We need the cover over the drive unit of a mobility scooter, including both rear mudguards. Datum: the centre of the rear axle.

- Wheels: 192 mm diameter, 54 mm wide, centred 210 mm to each side.
- Motor: its top is 103 mm up.
- Front support: a 25 mm square tube, top 139 mm up, centred 82.5 mm ahead. Screws of 4.8 × 38 mm come up through it at ±65 mm.
- Rear support: a tube whose top is 15 mm up, with screw holes at ±80 mm, 92.5 mm behind.
- Battery box: 336 mm wide, its back 139 mm ahead.
- Footboard: it runs under the cover's front edge, its top 12 to 14.5 mm up. Upright cheeks stand beside the battery box, their outer faces 175 mm to each side and their backs 133 mm ahead.
- A 70 mm wide latch on a post above the front support. Its spring, 6.4 mm inside, stands 50 mm ahead, 162 mm up.
- Brake-release lever: 132 mm to the right, 3.8 mm thick, 14 mm wide, pivot 13 mm behind and 62 mm up, swinging 12 degrees forward.

Rain and road spray; 12,000 a year.

One piece covers the motor and the tops of both wheels, so there are no joints for rain to enter from above. Rain can still fall in through the latch notch, the lever's slot and the gap behind the battery box. Each mudguard ends 9 mm inside the tyre's outer side and, over the middle of the tyre, 47 mm behind the axle, so the back of the tyre is bare. The piece is open below, and no wall parts the wheels from the drive unit, so rain and road spray are both to be tested. It is injection-moulded in ABS with a wall of about 3 mm, then painted.

The arches have a radius of 111 mm, 15 mm more than the tyres. The lower edge lies 15 mm above the axle's centre. From there up the arches only narrow, so they leave the mould downward and need no slides.

Two hollow bosses stand on the front tube. The 38 mm screws pass the tube and bite 13 mm into them. At the back two lugs lie on the rear tube and are screwed from above.

The front edge is cut back round the battery box and the footboard's cheeks, with a notch about 79 mm wide for the latch and its post. A slot of about 7 × 40 mm lets the release lever swing. A small pad with a 4.6 mm peg seats the latch spring.

The part in FreeCAD (millimetres):

```python
"""Rear shroud. x runs to the rider's left, y to the rear and z up from the ground; the rear axle's centre lies at (0, 855, 96)."""

import FreeCAD as App
import Part
from FreeCAD import Vector
from math import acos, copysign, cos, pi, radians, sin, tan

X = Vector(1, 0, 0)
Z = Vector(0, 0, 1)
WALL = 3.5  # thickness of the rear lugs
THIN = 3  # the shroud's wall
WHEELBASE = 855
TYRE_R = 96
TAIL_Y = 943.5
BRIDGE_Y = 772.5
BRIDGE_TOP = 235
LATCH_SPRING_Y = 805
FREEWHEEL_X = -132
COWL_ROWS = [(0, 780, 110, 220, 162, 3, 1), (50, 780, 110, 220, 162, 3, 1), (100, 783, 112, 216, 160, 3, 1), (145, 790, 115, 205, 154, 2.9, 1),
             (178, 806, 125, 187, 145, 2.5, 1.1), (206, 830, 126, 156, 134, 2.2, 1.3), (234, 856, 122, 124, 121, 2, 1.3)]
COWL_LOW, COWL_MOUTH, ARCH_R, COWL_SCREW_X, COWL_LUG_X = 111, (177, 724), 111, 65, 80


def both(half):
    """A symmetric outline from its half at +x."""
    return [*half, *[(-p[0], *p[1:]) for p in reversed(half) if p[0]]]


def corners(points):
    flat = [Vector(p[0], p[1], 0) for p in points]
    return [(b, (a - b).normalize(), (c - b).normalize(), p[2] if len(p) > 2 else 0)
            for a, b, c, p in zip(flat[-1:] + flat, flat, flat[1:] + flat[:1], points)]


def outline(points, z=0):
    """A closed wire through corners (x, y) or (x, y, radius)."""
    bends = []
    for b, u, v, r in corners(points):
        b = b + Z * z
        half = acos(u.dot(v)) / 2
        middle = b + (u + v).normalize() * (r / sin(half) - r)
        bends.append((b + u * (r / tan(half)), middle, b + v * (r / tan(half)), r))
    edges = []
    for (start, middle, end, r), following in zip(bends, bends[1:] + bends[:1]):
        if r:
            edges.append(Part.Arc(start, middle, end).toShape())
        edges.append(Part.makeLine(end, following[0]))
    return Part.Wire(edges)


def inset(points, by):
    """The outline moved inward."""
    way = copysign(1, sum(a[0] * b[1] - a[1] * b[0] for a, b in zip(points, points[1:] + points[:1])))
    moved = []
    for b, u, v, r in corners(points):
        m, n = u.cross(Z) * way, Z.cross(v) * way
        p = b + (m + n) * (by / (1 + m.dot(n)))
        moved.append((p.x, p.y, r and max(r - by * way * copysign(1, v.cross(u).z), 0.8)))
    return moved


def rect(x0, x1, y0, y1, r=0):
    return [(x0, y0, r), (x1, y0, r), (x1, y1, r), (x0, y1, r)]


def drafted(points, start, end, angle=1):
    """An outline that narrows on its way from one height to another."""
    narrow = inset(points, abs(end - start) * tan(radians(angle)))
    return Part.makeLoft([outline(points, start), outline(narrow, end)], True, True)


def prism(points, start, end):
    return Part.Face(outline(points, start)).extrude(Z * (end - start))


def peg(at, way, length, d, end_d=None):
    """A cylinder, or a cone that ends at another diameter."""
    if end_d:
        return Part.makeCone(d / 2, end_d / 2, length, Vector(*at), way)
    return Part.makeCylinder(d / 2, length, Vector(*at), way)


def pair(shape):
    return shape.fuse(shape.mirror(Vector(0, 0, 0), X))


def cowl_body(wall):
    wires = []
    for x, crown, fore, aft, high, n, factor in [(-r[0], *r[1:]) for r in COWL_ROWS[:0:-1]] + COWL_ROWS:
        points = []
        for k in range(17):
            u, v, power = -cos(pi * k / 16), sin(pi * k / 16), n if k < 8 else 2
            reach = (abs(u) ** power + abs(v) ** power) ** (-1 / power)
            lean = 4 * (1 - v * reach) * u
            points.append(Vector(x, crown + ((fore if k < 8 else aft) - wall * factor) * u * reach + lean, TYRE_R + (high - wall * factor ** 0.5) * v * reach))
        curve = Part.BSplineCurve()
        curve.interpolate(Points=points, Parameters=[float(k) for k in range(17)])
        wires.append(Part.Wire([curve.toShape(), Part.makeLine(points[-1], points[0])]))
    return Part.makeLoft(wires, True, False, False, 8).common(
        drafted(inset(both([(230, 600), (230, 886, 20), (172, 941, 30)]), wall), 90, 270, 1))


def cowl():
    """Skin and room of the rear shroud with its mudguards."""
    x, y = COWL_MOUTH
    seam = pair(prism([(128, 715), (128, 800, 30), (160, 945), (162, 945), (130, 800, 28), (130, 715)], 150, 270)).cut(cowl_body(0.8))
    skin = (
        cowl_body(0)
        .cut(seam)
        .fuse(pair(drafted(rect(COWL_LUG_X - 10, COWL_LUG_X + 10, 939, TAIL_Y + 12, 4), COWL_LOW - 2, COWL_LOW + WALL, 2)))
        .fuse(peg((0, LATCH_SPRING_Y, 255), Z, 3, 14, 13.6))  # seat of the latch spring
        .fuse(peg((0, LATCH_SPRING_Y, 258), Z, 4, 4.6, 4.4))
    )
    room = (
        cowl_body(THIN)
        .cut(pair(peg((COWL_SCREW_X, BRIDGE_Y, BRIDGE_TOP), Z, 21, 9.4, 10)))
        .fuse(pair(peg((COWL_SCREW_X, BRIDGE_Y, 234), Z, 20, 4.25, 3.85)))
        .fuse(prism(rect(-400, 400, 500, 1100), 0, COWL_LOW))
        .fuse(pair(peg((176, WHEELBASE, TYRE_R), X, 200, 2 * ARCH_R, 2 * ARCH_R + 6)))
        .fuse(drafted(both([(x + 1.6, 550), (x + 1.6, y + 1.6, 8), (41, y + 1.6), (41, 794, 6)]), 100, 280, 0.6))
        .fuse(drafted(rect(FREEWHEEL_X - 4, FREEWHEEL_X + 4, 836, 877, 2), 215, 265, 1))
        .fuse(pair(peg((COWL_LUG_X, TAIL_Y + 4, 105), Z, 11, 5.5)))
    )
    return skin, room


skin, room = cowl()
result = skin.cut(room).removeSplitter()
Part.show(result)
```
